- A 7 mm shaft in a robot wrist carries a bevel gear and, behind it, a ball bearing of 7 × 14 × 5 mm. This part keeps the two apart and clamps the bearing's inner ring against a shoulder of the shaft.
- Taking the inner ring's front face as zero, the gear's hub face stands at 26.5 mm.
- The inner ring's face ends at about 9.2 mm diameter. The outer ring turns at another speed and must not be touched.
- Around the part lies another gear's bore of 11 mm, also turning at its own speed.
- Thrust from the bevel gear: about 17 N at peak. Shaft speed: up to 4,600 rpm.
- Both end faces are hardened steel. Gear grease is present.
- Needed: 300 a year.

Length and squareness matter here, not strength. The part is a plain sleeve, 26.5 mm long, turned from 42CrMo4 bar.

The outside is 9 mm. That keeps it on the inner ring's face and leaves 1 mm all round to the other gear's bore. The bore is 7.1 mm, which slides over the 7 mm shaft without a press.

The ring section is π/4 × (9² − 7.1²) = 24 mm², so 17 N gives 0.7 MPa. Aluminium would carry that too, but its ends would be dented sooner by the hardened faces, and the bearing would lose its clamping. The outer edges are broken by 0.2 mm.

CAD program (FreeCAD, mm):

```python
"""Thrust spacer. z = 0 is the apex of the bevel gear, not the brief's zero: the gear's hub face lies at z = 23.5, the bearing's inner ring at z = 50."""

import math
import FreeCAD as App
import Part
from FreeCAD import Vector


def turned(profile):
    """A body of revolution from its half section (r, z); a third number chamfers that corner."""
    points = [Vector(r, 0, z) for r, z in chamfered(profile)]
    return Part.Face(Part.makePolygon(points + points[:1])).revolve(Vector(0, 0, 0), Vector(0, 0, 1), 360)


def chamfered(profile):
    points = []
    for k, (r, z, *size) in enumerate(profile):
        for other in (profile[k - 1], profile[(k + 1) % len(profile)]) if size else ():
            share = size[0] / math.dist((r, z), other[:2])
            points.append((r + (other[0] - r) * share, z + (other[1] - z) * share))
        points += [] if size else [(r, z)]
    return points


BEARINGS = {"685": (5, 11, 5), "MR117": (7, 11, 3), "687": (7, 14, 5), "607": (7, 19, 6), "688": (8, 16, 5), "688 2RS": (8, 16, 5), "3901": (12, 24, 10), "6902": (15, 28, 7), "6002": (15, 32, 9),
            "6806": (30, 42, 7), "RB3010": (30, 55, 10), "6807": (35, 47, 7), "6812": (60, 78, 10), "6812 2RS": (60, 78, 10), "6816": (80, 100, 10)}
BEND_CENTRES, TWIST_CENTRES = 112.5, 75
MITRE_END = 23.5
TUBE_SOCKET = 17.5
INNER_SHOULDER = BEND_CENTRES - TWIST_CENTRES + TUBE_SOCKET
THRUST_SPACER_END = INNER_SHOULDER - BEARINGS["687"][2]
THRUST_SPACER_PROFILE = [(3.55, MITRE_END), (4.5, MITRE_END, 0.2), (4.5, THRUST_SPACER_END, 0.2), (3.55, THRUST_SPACER_END)]

spacer = turned(THRUST_SPACER_PROFILE)

result = spacer
Part.show(result)
```
